Inductive switches tell a robot arm's controller when a carriage reaches either end of its stroke. They need a target on the carriage. Datum: the first of two M3 threads in the carriage's side; the second is 7 mm further forward, and the threads are 7 mm deep.

The switches' sensing faces stand 3.5 mm out from that side and detect steel up to 2.5 mm away. They cover heights from 11.5 to 16.5 mm above the threads; at 16.5 the channel's wall begins. At the rear end of the stroke the sensing point is 4.0 mm behind the first thread, at the front end 3.0 mm ahead of it. Each should trip half a millimetre past its end. There's no load, only vibration and some drips. Four a year.

Inductive ranges are given for steel, so an aluminium tongue would be seen later or not at all. This is 2 mm S355 sheet, laser-cut and blackened against the drips. Lying flat on the carriage, it leaves 1.5 mm to the switches, well within their 2.5.

The tongue's two edges do the timing. The rear one lies 3.5 mm behind the first thread and the front one 2.5 mm ahead, so each trips its switch 0.5 mm past the end of the stroke. That makes the tongue 6 mm wide. It rises 15.5 mm above the threads, which covers 4 of the switches' 5 mm and keeps 1 mm off the wall.

A foot of 14 × 7 mm takes both screws in 3.4 mm holes. Two screws keep the tongue from turning.

The model, in build123d:

```python
"""Switch flag. x runs forward and y up, with the carriage's first thread at (28.5, 1.5) and its side at z = 0."""

from build123d import *

CLEAR = {2: 2.4, 2.5: 2.9, 3: 3.4, 4: 4.5, 5: 5.5, 6: 6.6}  # ISO 273 clearance holes
CHANNEL_T = 3
WEB_Y = 21
FLAG_T, FLAG_REAR, FLAG_FRONT, FLAG_HOLES = 2, 25, 31, [(28.5, 1.5), (35.5, 1.5)]  # steel tongue on the carriage
SUB = Mode.SUBTRACT


def holes(d, points):
    """Round holes in the open sketch."""
    with Locations(*points):
        Circle(d / 2, mode=SUB)


def outline(points, radius=2):
    """A plate's outline with its corners rounded."""
    with BuildSketch() as plate:
        Polygon(*points, align=None)
        fillet(plate.vertices(), radius)
    return plate.sketch


(x, y), top = FLAG_HOLES[1], WEB_Y - CHANNEL_T - 1
with BuildPart() as flag:
    with BuildSketch():
        add(outline([(FLAG_REAR, y - 3.5), (x + 3.5, y - 3.5), (x + 3.5, y + 3.5), (FLAG_FRONT, y + 3.5), (FLAG_FRONT, top), (FLAG_REAR, top)], 1))
        holes(CLEAR[3], FLAG_HOLES)
    extrude(amount=FLAG_T)

result = flag.part
```
